One side of a sewer crawler is driven through this axle. A mitre gear brings in up to 18 N·m, and a spur gear passes it on to the other wheels. A small wheel on the outer end carries up to 125 N.

Positions along the axis, outward from the inner face of the inner bearing:

- mitre gear: 14 mm bore, from -15 to -0.5, on a 5 mm key 14 long, with a 0.5 mm shim behind it
- bearings: 15 mm bore, 0 to 9 and 23.2 to 32.2
- spur gear: 15 mm bore, 11 to 23, on a 5 mm key 12 long
- two rubber lip seals for 15 mm, 35 to 49, fitted from outside after the axle
- wheel hub: 15 mm bore from 49.7 to 58, then a 12 mm square hole to 70, clamped by an M8 screw

Sewage and grit reach the outer seal. We need 200 a year.

Sewage wets the outer end, so the axle is 316. That steel is soft under a seal lip, so the running land is ground and hard-chromed.

It is turned from bar, 85 mm long. A 19 mm collar, 2 mm wide, parts the inner bearing from the spur gear. Everything else slides on from one end or the other.

The inner stub is 14 mm. Counting only the 11 mm left under its keyway, 18 N·m makes 69 MPa of shear. The key's side sees 2.6 kN on 14 × 2 mm, or 92 MPa. Both keys have square ends, so they bear along their full length.

The outer end is milled to a 12 mm square. Its rounded corners measure 14.8 mm across, so the seals pass over them. Behind the square I turn a 12.8 mm neck and a 27 degree cone, which opens the lips gently onto the 15 mm land. The end has an M8 thread 16 mm deep.

CAD program (CadQuery, mm):

```python
"""Middle axle."""

import cadquery as cq

PITCH = {2: 0.4, 2.5: 0.45, 3: 0.5, 4: 0.7, 5: 0.8, 6: 1, 8: 1.25, 10: 1.5}
CORE = {2: 1.6, 2.5: 2.05, 3: 2.5, 4: 3.3, 5: 4.2, 6: 5, 8: 6.8, 10: 8.5}
KEY_DEPTHS = {2: (1.2, 1), 4: (2.5, 1.8), 5: (3, 2.3)}  # DIN 6885: in the shaft, in the hub
SMALL_Y = 71
HUB_SQUARE = 20
HUB_SEAT = 32
SQUARE, SQUARE_R = 12, 2.6  # driving square of the axle, and its corner radius
SEAL_NECK, SEAL_CONE = 12.8, 2.2  # DIN 3760 lead-in of 27 degrees from the square up to the seals' land
GEAR_HUB = 12
BEVEL_FRONT = 13
BEVEL_BACK = 27.5
BEVEL_BORE = 14
BEVEL_KEY = 14
KEY_W = 5
AXLE_D = 15
AXLE_Y = 33
MOTOR_Y = 5
AXLE_SQUARE, AXLE_END = SMALL_Y + HUB_SQUARE - 0.5 - AXLE_Y, SMALL_Y + HUB_SEAT - AXLE_Y


def square(a, b, size=SQUARE, r=SQUARE_R, grow=0):
    """A square bar with round corners, from z = a to b."""
    side = size + 2 * grow
    return cq.Workplane("XY", origin=(0, 0, a)).rect(side, side).extrude(b - a).edges("|Z").fillet(r + grow)


def tapped(end, m, depth):
    """Blind thread down from z = end, with the tap drill's run-out."""
    drilled = depth + round(1.6 * PITCH[m] + 0.05, 1)
    top = cq.Workplane("XY", origin=(0, 0, end))
    return top.circle(m / 2).extrude(-depth).union(top.circle(CORE[m] / 2).extrude(-drilled))


def key_seat(d, width, length, middle):
    """DIN 6885 seat on the +x side of a shaft along z. A key of form B has square ends, and bears all along."""
    depth = KEY_DEPTHS[width][0]
    return (
        cq.Workplane("YZ", origin=(d / 2 - depth, 0, middle))
        .rect(width, length + 3.2)
        .extrude(depth + 3)
        .edges("|X")
        .fillet(1.6)
    )


def seal_lead_in(root):
    """Radius and z of the cone and the neck that are turned behind a driving square, so that a lip slides from the square onto its land."""
    r, neck = AXLE_D / 2, SEAL_NECK / 2
    return [(r, root - SEAL_CONE - 0.5), (neck, root - 0.5), (neck, root + 0.5), (r, root + 1.2)]


r, end, stub, tip = AXLE_D / 2, AXLE_END, BEVEL_BORE / 2, BEVEL_FRONT + MOTOR_Y - AXLE_Y
shoulder = BEVEL_BACK + MOTOR_Y - AXLE_Y
inner_end = [(0, tip), (stub - 0.5, tip), (stub, tip + 0.5), (stub, shoulder), (r, shoulder)]
profile = [
    *inner_end,
    (r, 9), (9.5, 9), (9.5, 11), (r, 11),
    *seal_lead_in(AXLE_SQUARE),
    (r, end - 0.5), (r - 0.5, end), (0, end),
]
around_square = (
    cq.Workplane("XY", origin=(0, 0, AXLE_SQUARE))
    .circle(10)
    .extrude(end - AXLE_SQUARE)
    .cut(square(AXLE_SQUARE, end, grow=-0.03))
)

result = (
    cq.Workplane("XZ")
    .polyline(profile)
    .close()
    .revolve(360, (0, 0), (0, 1))
    .cut(around_square)
    .cut(key_seat(AXLE_D, KEY_W, GEAR_HUB, 11 + GEAR_HUB / 2))
    .cut(key_seat(BEVEL_BORE, KEY_W, BEVEL_KEY, shoulder - BEVEL_KEY / 2))
    .cut(tapped(end, 8, 16))
)
```
